Design the roof and rear of a hinged lid for a laboratory shaker, 300 a year. The lid's front and side walls are 284 mm apart outside, with 38 mm round front corners, and reach from y = −100 to 118.5. From the lid's lower edge, z = 0, their upper edge stands at 50 mm along the front, rises at 40° along the sides to 100.5 mm, and then runs level to the rear; its corners are rounded to 18.5 mm at the top of the slope and to 6.5 mm at the rear. A plastic inner shell below reaches z = 98.3. The lid turns about a pivot at y = 110, z = −12.5, and its weight is held by friction hinges with little torque to spare, so mass counts. The outside is wiped with 70% ethanol.

Slope, top and rear are all flat faces across the same width, so one sheet with two bends covers them. It is 1.5 mm DC01, which keeps the weight near 1.1 kg, laser cut, bent, welded to the walls and powder coated.

The slope starts at z = 51 at the front and meets the top at z = 102 in a bend of 20 mm outside radius. The rear bend has 8 mm, and the rear face runs down to z = 0, so no other piece is needed there. The inner shell keeps 2.2 mm below the sheet.

The front corners have to follow walls that are round in plan. On a 40° slope a 38 mm round is stretched to 38 / cos 40° = 49.6 mm, so each corner is cut as a quarter ellipse of 38 × 49.6 mm. A plain radius would leave a step along the seam.

The part in CadQuery (millimetres):

```python
"""Lid top."""

from math import cos, radians, sin, tan
import cadquery as cq

T = 1.5
TOP_W = 284
FRONT, BACK, CORNER_R = -100, 120, 38
LID_H = 102
BEVEL_Z = 51
BEVEL = 40
BEND_Y = FRONT + (LID_H - BEVEL_Z) / tan(radians(BEVEL))
LID_LINE = [(FRONT, BEVEL_Z), (BEND_Y, LID_H), (BACK, LID_H), (BACK, 0)]
INNER_LINE = [
    (FRONT + T * sin(radians(BEVEL)), BEVEL_Z - T * cos(radians(BEVEL))),
    (BEND_Y + T * tan(radians(BEVEL / 2)), LID_H - T),
    (BACK - T, LID_H - T),
    (BACK - T, 0),
]


def rounded(points, bend_r, back_r):
    """A prism across the lid, with its two upper corners rounded."""
    return (
        cq.Workplane("YZ")
        .workplane(offset=-TOP_W / 2)
        .polyline(points)
        .close()
        .extrude(TOP_W)
        .edges(cq.selectors.NearestToPointSelector((0, *points[1])))
        .fillet(bend_r)
        .edges(cq.selectors.NearestToPointSelector((0, *points[2])))
        .fillet(back_r)
    )


# The bent sheet
outer = rounded(LID_LINE + [INNER_LINE[-1], INNER_LINE[0]], 20, 8)
inner = rounded(INNER_LINE, 20 - T, 8 - T)
sheet = outer.cut(inner)

# The front corners, round when seen from above
bevel = cq.Plane(
    origin=(0, FRONT, BEVEL_Z),
    xDir=(1, 0, 0),
    normal=(0, -sin(radians(BEVEL)), cos(radians(BEVEL))),
)
rise = CORNER_R / cos(radians(BEVEL))
corner = (
    cq.Workplane(bevel)
    .workplane(offset=-2 * T)
    .moveTo(TOP_W / 2 - CORNER_R, 0)
    .ellipseArc(CORNER_R, rise, 270, 360)
    .lineTo(TOP_W / 2, 0)
    .close()
    .extrude(4 * T)
)

result = sheet.cut(corner).cut(corner.mirror("YZ"))
```
